- Job: one of four soft mounts that carry a drone's camera gimbal and keep the rotors' shake out of the picture.
- It joins two level plates, each 1.0 mm thick with a 3.0 mm hole. The holes are in line, and the facing sides of the plates are 4.0 mm apart. Under the lower plate is a well 5.2 mm across.
- The lower plate belongs to the airframe; the upper one carries the gimbal.
- Load: 30 g on four mounts, 7.5 g each, in any attitude.
- Shake comes at 150 Hz in hover. The gimbal should sway at about 45 Hz.
- Fitted by hand, without glue or tools.
- Air from 0 to 40 °C; the stiffness should change little over that range.
- 400,000 a year.

For 7.5 g to sway at 45 Hz, the mount's stiffness must be 0.0075 x (2π x 45)² = 600 N/m, or 0.6 N/mm. A solid plug of rubber that fills a 4 mm gap would be far stiffer, so the middle is a hollow ball, 5.2 mm across at its widest with a wall of about half a millimetre. Silicone keeps its softness from 0 to 40 °C.

At each end a 3.0 mm neck fills the plate's hole, and a 4.3 mm button holds behind it. The button is tapered at its tip, so that it can be pulled through. The tip alone would leave nothing to pull: it is as wide as the hole and stops at its mouth, and the hollow ball is too soft to push the button with. So each end has a tail 2.8 mm across and 10 mm long, which goes through the hole first and is pulled from the far side. The bore runs on through it, and its wall is thinned from 0.4 to 0.25 mm at the root, where it is twisted off by hand once the button is through. Whether that root outlasts the stripping from the mould and the pull, and still twists off, is to be tested. A 2 mm bore runs from end to end and lets the button fold in as it passes.

It is compression moulded round a bulbed pin, and the cured damper is stripped off over the bulb. One tail passes over it too, and its 2 mm bore stretches to the bulb's 4.1 mm. The stiffness depends on the compound's hardness, and is to be tested.

CAD program (build123d, mm):

```python
"""Damper. A hollow ball with a neck, a button and a pull tail at each end. Its middle is at z = 0. Soft enough to tune the gimbal to about 45 Hz, under the rotors' 150."""

from build123d import *

WALL = 1.0
SEAT_Z = 37.4
FRAME_Z = 41.4
DAMPER_NECK = 3
DAMPER_BORE = 2
TAIL_D, TAIL_L, TAIL_ROOT = 2.8, 10, 0.25  # pulls the button through: diameter, length, and the wall at its root, where it is then twisted off

r, a, bore = DAMPER_NECK / 2, (FRAME_Z - SEAT_Z) / 2, DAMPER_BORE / 2
tip = a + WALL + 1.1  # of the button, where the tail begins
end = [(2.1, a), (r, a), (r, a + WALL), (2.15, a + WALL), (2.15, a + WALL + 0.5), (r, tip),
       (bore + TAIL_ROOT, tip), (TAIL_D / 2, tip + 0.3), (TAIL_D / 2, tip + TAIL_L), (bore, tip + TAIL_L), (bore, a - 0.55), (1.7, a - 0.55)]
with BuildPart() as damper:
    with BuildSketch(Plane.XZ):
        with BuildLine():
            for s in (1, -1):
                Polyline(*[(x, s * z) for x, z in end])
            for (x, z), widest in ((end[0], 2.6), (end[-1], 2.05)):
                ThreePointArc((x, -z), (widest, 0), (x, z))
        make_face()
    revolve(axis=Axis.Z)

result = damper.part
```
